A robot's column turns 370°, so its end stop has to swing aside. Please design the lever that does this.

The datum is its pivot, a horizontal bush 17.9 mm in diameter, with 25.5 mm between the base's pad and the bush's collar. The lever stands upright from there. The pad lies 219 mm from the vertical column axis, and a steel dog under the column passes on a 233 mm radius about it. Its lower end is 214 mm above the pivot and the column's underside 235 mm. The dog's flank slopes 14°.

The dog tips the lever 14° either way onto a buffer. Each buffer is 60 mm long and centred 185 mm from the pivot, and its face lies 14 mm from the leaning lever's centre line. Peak drive torque puts 13.3 kN on the dog, square to the leaning lever. Weld-shop air, 400 a year.

The buffers set the width: 14 mm each side of the centre line makes 28 mm. The pivot sets the thickness, 25 mm, with 0.5 mm of end play.

Reaching 232 mm from its pivot, the lever clears the column's underside by 3 mm upright. Leaning 14°, it still overlaps the dog by about 14 mm.

The dog pushes about 40 mm beyond the buffer's middle, which gives 13,300 × 40 = 532,000 N mm. The section modulus is 25 × 28² / 6 = 3,267 mm³, so the stress is 163 MPa. S355 plate bears that without heat treatment.

A flat profile suits laser cutting, with only the 18 mm pivot hole drilled afterwards. The eye is 36 mm across, leaving 9 mm round the hole, and 10 mm radii ease it into the straight shank. The lever is tumbled and zinc-plated.

The part in FreeCAD (millimetres):

```python
"""Trailing stop. The pivot's axis is z, through the origin; -y is up on the robot, and the face on z = 0 looks toward the base's pad."""

import math
import FreeCAD as App
import Part
from FreeCAD import Vector

STOP_T = 25
STOP_W = 28
STOP_LONG = 232
STOP_EYE = 36
STOP_BORE = 18


def stop_outline():
    corner, blend = 2, 10
    eye, side = STOP_EYE / 2, STOP_W / 2

    # The blend's centre is one blend radius away from both the side and the eye
    x = side + blend
    y = -math.sqrt((eye + blend) ** 2 - x**2)
    half = math.atan2(-y, x) / 2
    eye_x, eye_y = x * eye / (eye + blend), y * eye / (eye + blend)
    mid_x, mid_y = x - blend * math.cos(half), y + blend * math.sin(half)

    inset = corner * (1 - math.sqrt(0.5))
    end = -STOP_LONG

    edges = [
        Part.Arc(Vector(eye_x, eye_y, 0), Vector(0, eye, 0), Vector(-eye_x, eye_y, 0)),
        Part.Arc(Vector(-eye_x, eye_y, 0), Vector(-mid_x, mid_y, 0), Vector(-side, y, 0)),
        Part.LineSegment(Vector(-side, y, 0), Vector(-side, end + corner, 0)),
        Part.Arc(Vector(-side, end + corner, 0), Vector(-side + inset, end + inset, 0), Vector(-side + corner, end, 0)),
        Part.LineSegment(Vector(-side + corner, end, 0), Vector(side - corner, end, 0)),
        Part.Arc(Vector(side - corner, end, 0), Vector(side - inset, end + inset, 0), Vector(side, end + corner, 0)),
        Part.LineSegment(Vector(side, end + corner, 0), Vector(side, y, 0)),
        Part.Arc(Vector(side, y, 0), Vector(mid_x, mid_y, 0), Vector(eye_x, eye_y, 0)),
    ]
    return Part.Face(Part.Wire([edge.toShape() for edge in edges]))


sketch = stop_outline()
piece = sketch.extrude(Vector(0, 0, STOP_T))
piece = piece.cut(Part.makeCylinder(STOP_BORE / 2, STOP_T))

result = piece
Part.show(result)
```
